A satellite antenna stands on top of an upright carbon mast on our drone, and this part joins them. The mast is 8 mm outside and 6 mm inside. The antenna weighs 22 g and has a round foot 29 mm across, with three M3 threads, 6 mm deep, on a 20 mm circle. Its lead comes out of the middle of the foot and runs down inside the mast. The plug is already on the lead and also has to pass the rubber bush in the mast's foot, whose hole is 4 mm; it is slim enough for that. The antenna has to stay square to the mast under rotor vibration, and must be replaceable without cutting the mast loose. Two per aircraft, so 120 a year, used in all weather.

Start from the lead: a plug that passes the 4 mm bush has room in the mast's own 6 mm bore, and this part should keep that width. The part therefore has a 6 mm hole through its top, in line with the mast.

Below it, a boss 12 mm across and 10 mm long takes the mast in an 8.2 mm bore, which leaves room for adhesive. The mast's end butts against the step from 8.2 to 6 mm, which sets height and squareness.

The flange is 38 mm across and 2 mm thick, and carries the whole 29 mm foot. Three 3.4 mm holes on the 20 mm circle let M3 screws come up from below, so the antenna comes off while the bond stays. The 12 mm boss leaves about 1 mm beside the screw heads. M3 x 6 screws reach 4 mm into the threads.

All but the three holes is round, so it is turned from 6061 aluminium and then drilled.

CAD program (CadQuery, mm):

```python
"""Antenna seat."""

from math import cos, radians, sin
import cadquery as cq

CLEAR = {3: 3.4, 4: 4.5, 5: 5.5}  # ISO 273 clearance holes
BOND = 0.2  # epoxy gap on a diameter
LEAD_IN = 0.4
MAST_D = 8
TUBE_WALL = 1
COAX_WAY_D = MAST_D - 2 * TUBE_WALL
SEAT_D, SEAT_T, SEAT_BOSS_D, SEAT_BOSS_H, SEAT_PCD = 38, 2, 12, 10, 20


def polar(radius, angle):
    return radius * cos(radians(angle)), radius * sin(radians(angle))


def half_section(points):
    """The section of a round piece, from radii and heights."""
    return cq.Workplane("XZ").polyline(points).close()


SEAT_SECTION = [(COAX_WAY_D / 2, SEAT_T), (SEAT_D / 2, SEAT_T), (SEAT_D / 2, 0), (SEAT_BOSS_D / 2, 0), (SEAT_BOSS_D / 2, -SEAT_BOSS_H),
                ((MAST_D + BOND) / 2 + LEAD_IN, -SEAT_BOSS_H), ((MAST_D + BOND) / 2, LEAD_IN - SEAT_BOSS_H), ((MAST_D + BOND) / 2, 0), (COAX_WAY_D / 2, 0)]
SEAT_SCREWS = [polar(SEAT_PCD / 2, 120 * k) for k in range(3)]

seat = (
    half_section(SEAT_SECTION)
    .revolve(360, (0, 0, 0), (0, 1, 0))
    .copyWorkplane(cq.Workplane("XY", origin=(0, 0, SEAT_T)))
    .pushPoints(SEAT_SCREWS)
    .hole(CLEAR[3])
)

result = seat
```
